A brick-built toy car of 200 g carries its rear axle on two swinging arms, one on each side. Please design the arm; the same part serves left and right. Datum: centre of its pivot, on the arm's inner face.

The pivot pin, 4.9 mm thick and split lengthwise so that it yields, sticks out from the chassis. Its 6 mm collar reaches 0.15 mm into the arm, and lips at its end spring out 6.5 mm from the inner face. The arm must click on and swing.

A 4.75 mm cross axle that bears under the chassis sits 24 mm from the pivot. The wheel axle, of the same size, is 32 mm from it. Both turn freely. On the wheel axle a bush 7.3 mm across begins 5.25 mm outside the inner face.

Allow 1 N upward at the wheel axle. Pupils should be able to build on the arm: 8 mm grid, studs 4.9 x 1.8. 40,000 a year.

Stacked plates could do this job, but then a stud joint would carry the wheel. I make the arm one ABS moulding, two studs wide and six long.

Its thickness follows the two ends. Round the pivot it is a block of 6.4 mm, so that the pin's lips spring out just beyond its outer face and hold it. A 7 mm counterbore, 0.8 deep, takes the collar. After three rows the arm drops to a 3.2 mm plate. With its studs that is 5.0 mm, which clears the bush at 5.25.

The holes are 4.86 mm, so the axles have 0.11 mm play. The split pin is 0.04 mm thicker than its hole and yields to it, so the arm swings with some friction. With 1 N at the wheel, the bearing axle carries 32/24 x 1 = 1.3 N and the pivot 0.3 N. The plate stands on edge under this load, 15.8 mm deep, so strength does not set its size. Below, it is hollow with a tube round each hole, which keeps the walls even.

The part in FreeCAD (millimetres):

```python
"""Trailing arm. Two studs wide, with the origin at the hole for its pin: a block that runs on along +y as a plate with holes for two axles."""

import math
import FreeCAD as App
import Part
from FreeCAD import Vector

PITCH = 8
PLATE_H = 3.2
PLAY = 0.1  # a brick stands this far inside its grid lines
STUD_D, STUD_H = 4.9, 1.8
GRIP = 0.02  # interference a side on studs, axles and pins; the system holds their diameters within 0.02
ROOF = 1.2
DRAFT = 0.5  # on walls deeper than a plate
INSET = (PITCH - STUD_D) / 2 + GRIP  # grid line to the inside of a wall
TUBE_FLATS = 6.46
TUBE_D = 6.9  # thicker between its four flats, so that it fills
HOLE_D = STUD_D - 2 * GRIP
SINK_H = 0.8
ARM_ROWS, ARM_THICK_ROWS, ARM_H = 6, 3, 2 * PLATE_H  # a trailing arm is a block round its pin, and thinner toward the axle
TRAIL, TRAIL_STOP = 4 * PITCH, 3 * PITCH  # from the pivot: the wheel axle, and the axle that bears under the chassis
AXIS = [(0, 0)]


def tan(angle):
    return math.tan(math.radians(angle))


def grid(nx, ny, at=(0, 0)):
    return [(at[0] + (i - (nx - 1) / 2) * PITCH, at[1] + (j - (ny - 1) / 2) * PITCH) for i in range(nx) for j in range(ny)]


def span(n):
    return n * PITCH - 2 * PLAY


def rectangle(w, l, z, at=(0, 0)):
    x, y = at
    corners = [(-1, -1), (1, -1), (1, 1), (-1, 1), (-1, -1)]
    return Part.makePolygon([Vector(x + i * w / 2, y + j * l / 2, z) for i, j in corners])


def block(w, l, z0, z1, at=(0, 0), draft=0):
    """A block from z0 to z1, narrowing by the draft."""
    d = 2 * (z1 - z0) * tan(draft)
    return Part.makeLoft([rectangle(w, l, z0, at), rectangle(w - d, l - d, z1, at)], True, True)


def posts(d, z0, z1, places=AXIS, draft=0):
    """Round posts or holes, d across at z0 and narrowing by the draft toward z1."""
    h = z1 - z0
    if draft:
        return [Part.makeCone(d / 2, d / 2 - h * tan(draft), h, Vector(x, y, z0)) for x, y in places]
    return [Part.makeCylinder(d / 2, h, Vector(x, y, z0)) for x, y in places]


def studs(places, z):
    return posts(STUD_D, z, z + STUD_H, places)


def tubes(places, h, draft=0):
    """Outsides of tubes, with a flat toward each of the four studs round them."""
    flats = block(TUBE_FLATS, TUBE_FLATS, 0, h, draft=draft).rotated(Vector(0, 0, 0), Vector(0, 0, 1), 45)
    tube = posts(TUBE_D, 0, h, draft=draft)[0].common(flats)
    return [tube.translated(Vector(x, y, 0)) for x, y in places]


middle, step = (0, (ARM_ROWS / 2 - 1) * PITCH), (ARM_THICK_ROWS - 1) * PITCH
cells, tail = grid(2, ARM_ROWS, middle), ARM_ROWS * PITCH
holes = {ARM_H: [(0, 0), (0, PITCH)], PLATE_H: [(0, TRAIL_STOP), (0, TRAIL)]}

hollow = block(2 * (PITCH - INSET), tail - 2 * INSET, 0, ARM_H - ROOF, middle, DRAFT)
hollow = hollow.cut(block(3 * PITCH, tail, PLATE_H - ROOF, ARM_H, (0, step - INSET + tail / 2), -DRAFT))
for h, places in holes.items():
    hollow = hollow.cut(tubes(places, h - ROOF, -DRAFT))

arm = block(span(2), span(ARM_ROWS), 0, ARM_H, middle, DRAFT)
arm = arm.cut(block(3 * PITCH, tail, PLATE_H, ARM_H, (0, step + tail / 2), -DRAFT))
arm = arm.cut(hollow)
arm = arm.cut(posts(HOLE_D, 0, PLATE_H, holes[ARM_H] + holes[PLATE_H]))
arm = arm.cut(posts(HOLE_D, PLATE_H, ARM_H, holes[ARM_H], -2 * DRAFT))
arm = arm.cut(posts(TUBE_D + 0.1, 0, SINK_H))  # room for the pin's collar
arm = arm.fuse(studs(grid(2, ARM_THICK_ROWS, (0, (step - PITCH) / 2)), ARM_H))
arm = arm.fuse(studs([(x, y) for x, y in cells if y > step], PLATE_H))

result = arm.removeSplitter()
Part.show(result)
```
